We need 200 chassis lids a year for a mobile robot, each also carrying the upper body, 250 N with a full tank, where disinfectant may drip. From the chassis middle, y rearward, side flanges beginning at x ±141 take M5 screws at x ±149, y 0 and ±200; the upper body's base plate, 222 × 400 mm about y 8, needs M6 at x ±100, y −152, 3.5, 102.5 and 168, has 10.5 mm screw heads beneath it at x ±100, y −180 and 196, and passes M4 screws at (0, −60), (0, 160) and x ±103, y −30 and 136, while an outer shell needs M4 at (±28, −212) and (±70, 240). An M22 plug is clamped in a 22.3 mm hole at (70, −209), a 10 mm hose passes at (−34, 53) and a drip tray's 22 mm drain at (−35, −110), and wiring ahead of the middle must stay reachable until the body goes on, though nuts underneath cannot be held by then.

Everything above bolts to this lid after its underside has become unreachable. All threads are therefore nuts pressed in from below: eight M6 and ten M4. Only the six M5 screws to the side frames pass through plain holes. The M22 plug has a loose nut underneath, which is tightened before the lid goes on.

A flat laser-cut plate of 3.04 mm aluminium 5052-H32 carries the load. Half of 250 N acts 41 mm inside each flange; over 320 mm of plate, less the hatch and the hose's hole, 125 × 41 / 342 mm³ gives 15 MPa. Anodising protects it from drips between about pH 4 and 8.5; alkaline bleach would dissolve the film. The disinfectant must therefore be known before the lid is made: outside this range the lid must be powder-coated instead, with its nuts already pressed in and their threads masked.

The outline is 320 × 484 mm, from y −228 to 256, so that the rear shell screws at y 240 still have 16 mm of plate behind them. Four 12 mm holes swallow the screw heads, so that the base plate lies flat. Holes of 11 mm would be too tight: they would leave 0.25 mm round a head, but each screw has 0.3 mm of play in the base plate's 6.6 mm hole and the plate has as much on its own M6 screws, 0.6 mm in all. 12 mm leaves 0.75 mm.

A hatch of 150 × 110 mm at y −135 gives a hand access to the wiring and lets the drain through. The base plate then covers it, but for a 34 mm hole round the drain under the drip tray, so it needs no lid. The hose has a 26 mm hole.

CAD program (CadQuery, mm):

```python
"""Deck."""

import cadquery as cq

PLATE = 3.04
CLEAR = {2.5: 2.9, 3: 3.4, 4: 4.5, 5: 5.5, 6: 6.6}
CLINCH = {3: (4.2, 6.3, 1.5), 4: (5.4, 7.9, 2), 5: (6.4, 8.7, 2), 6: (8.7, 11, 4)}  # hole, body, height
PANEL_HOLE = 22.3  # IEC 60947-5-1, for M22 panel devices
SHELL_SCREWS = [(-28, -212), (28, -212), (-70, 240), (70, 240)]
LEVEL_Y = 53
FRAME_X = 160
DECK_Y = 228
DECK_BOLTS = [(x, y) for x in (-149, 149) for y in (-200, 0, 200)]
BODY_PLUG_AT = (70, -209)
WIRING_Y, WIRING_HATCH = -135, (150, 110, 15)  # the hatch, shut by the upper body's base plate
UPRIGHTS = [(x, y) for x in (-100, 100) for y in (-180, 196)]
STRAP_Y = (LEVEL_Y - 49.5, LEVEL_Y + 49.5)
FOOT_BOLTS = [(x, y) for x in (-100, 100) for y in (-152, *STRAP_Y, 168)]  # round 320 x 200
DRIP_BOLTS = [(0, -60), (0, 160)]
SUMP_X = 34
BEARER_Y = (-30, 136)
BEARER_BOLT_X = 103
BEARER_BOLTS = [(x, y) for y in BEARER_Y for x in (-BEARER_BOLT_X, BEARER_BOLT_X)]
TANK_DRAIN_AT = (-SUMP_X, LEVEL_Y)
DRAIN_WAY = 26


def plate(outline, thickness, corner=6):
    """A flat plate on a rounded rectangle."""
    return cq.Workplane("XY").rect(*outline).extrude(thickness).edges("|Z").fillet(corner)


def pierce(sheet, plane, *holes, reach=5):
    """Cuts holes, as (places, diameter), through the sheet that lies on a plane."""
    for places, d in holes:
        sheet = sheet.cut(cq.Workplane(plane).pushPoints(places).circle(d / 2).extrude(reach, both=True))
    return sheet


hatch_x, hatch_y, hatch_corner = WIRING_HATCH

deck = plate((2 * FRAME_X, 2 * DECK_Y + 28), PLATE, corner=12).translate((0, 14, 0))
deck = deck.cut(plate((hatch_x, hatch_y), PLATE, corner=hatch_corner).translate((0, WIRING_Y, 0)))
deck = pierce(
    deck, "XY", (DECK_BOLTS, CLEAR[5]), (FOOT_BOLTS, CLINCH[6][0]), (SHELL_SCREWS + DRIP_BOLTS + BEARER_BOLTS, CLINCH[4][0]),
    (UPRIGHTS, 12), ([BODY_PLUG_AT], PANEL_HOLE), ([TANK_DRAIN_AT], DRAIN_WAY),  # 12 clears 10.5 mm screw heads that sit up to 0.6 off centre
)

result = deck
```
